These sheets, stacked 28 mm long, form the iron of a servo motor's stator, and 2,800,000 are needed a year. All sizes are from the shaft's axis. Inside turns a 30 mm magnet rotor with ten poles, so the field alternates at 250 Hz at rated speed and 417 Hz at the top. Outside is an aluminium housing with a 55 mm bore, shrunk on and still to grip at 90 °C, with a 2 mm pin that reaches in to 26.8 mm radius at 75°. Twelve coils, each of 85 turns of 0.425 mm wire, are laid from the bore by a needle that needs a 1.4 mm lane between neighbours; 0.2 mm paper lines the slots. Peak torque is 1.92 N m.

Laying wire from the bore allows a one-piece ring, and at 2.8 million a year a progressive die punches it from 0.5 mm M400-50A, thin enough to limit eddy currents at 250 Hz.

The 31 mm bore leaves a 0.5 mm gap to the rotor. The outside is 55.09 mm; at 90 °C about half of that 0.09 mm of interference is left.

Twelve teeth, 3.8 mm wide, end in shoes 6.4 mm wide. Between the shoes the mouth is 2.1 mm, which lets the needle in. The yoke is thinnest at the middle of each slot, at 2.5 mm. It carries about half of a tooth's flux, for which 1.9 mm would match the tooth.

The pin's notch is 2.2 mm wide and reaches in to 26.3 mm, 0.5 mm past the pin's end. It lies behind a tooth, away from the thin places over the slots.

The part in build123d (millimetres):

```python
"""Stator lamination."""

import math
from build123d import *

STATOR_BORE = 55
TEETH = 12
TOOTH_TURN = 180 / TEETH  # a slot lies at the top
SHEET_T = 0.5
STATOR_D, STATOR_ID = STATOR_BORE + 0.09, 31  # shrunk in at 150 C; half of the interference is left at 90 C
PIN_D = 2
PIN_TIP = 26.8
PIN_ANGLE = 90 - TOOTH_TURN  # behind a tooth
KEY_NOTCH_W, KEY_NOTCH_FLOOR = PIN_D + 0.2, PIN_TIP - 0.5
TOOTH_W = 3.8
SLOT_FLOOR, SHOE_ROOT, SHOE_TIP, SHOE_W = 24.2, 17, 16, 6.4  # along a tooth from the axis; width over the shoe
SLOT_R = 0.5


def turned(point, angle):
    return tuple(Vector(point).rotate(Axis.Z, angle))[:2]


def slot_side(points):
    """Points (along, across) of a tooth, as they lie in the slot beside it, which runs along x."""
    return [turned(p, -TOOTH_TURN) for p in points]


def slot_corners():
    """Round one slot, from inside the bore and back."""
    side = slot_side([(SHOE_TIP, SHOE_W / 2), (SHOE_ROOT, TOOTH_W / 2), (SLOT_FLOOR, TOOTH_W / 2)])
    side = [(STATOR_ID / 2 - 1, side[0][1]), *side]
    return [*side, (SLOT_FLOOR / math.cos(math.radians(TOOTH_TURN)), 0), *[(x, -y) for x, y in reversed(side)]]


def slot_outline():
    with BuildSketch() as slot:
        Polygon(*slot_corners(), align=None)
        fillet(slot.vertices().group_by(Axis.X)[-2], SLOT_R)
    return slot.sketch


slot = slot_outline()
with BuildPart() as sheet:
    with BuildSketch():
        Circle(STATOR_D / 2)
        Circle(STATOR_ID / 2, mode=Mode.SUBTRACT)
        with PolarLocations(0, TEETH):
            add(slot, mode=Mode.SUBTRACT)
        with PolarLocations(STATOR_D / 2, 1, PIN_ANGLE):
            Rectangle(STATOR_D - 2 * KEY_NOTCH_FLOOR, KEY_NOTCH_W, mode=Mode.SUBTRACT)
    extrude(amount=SHEET_T)

result = sheet.part
```
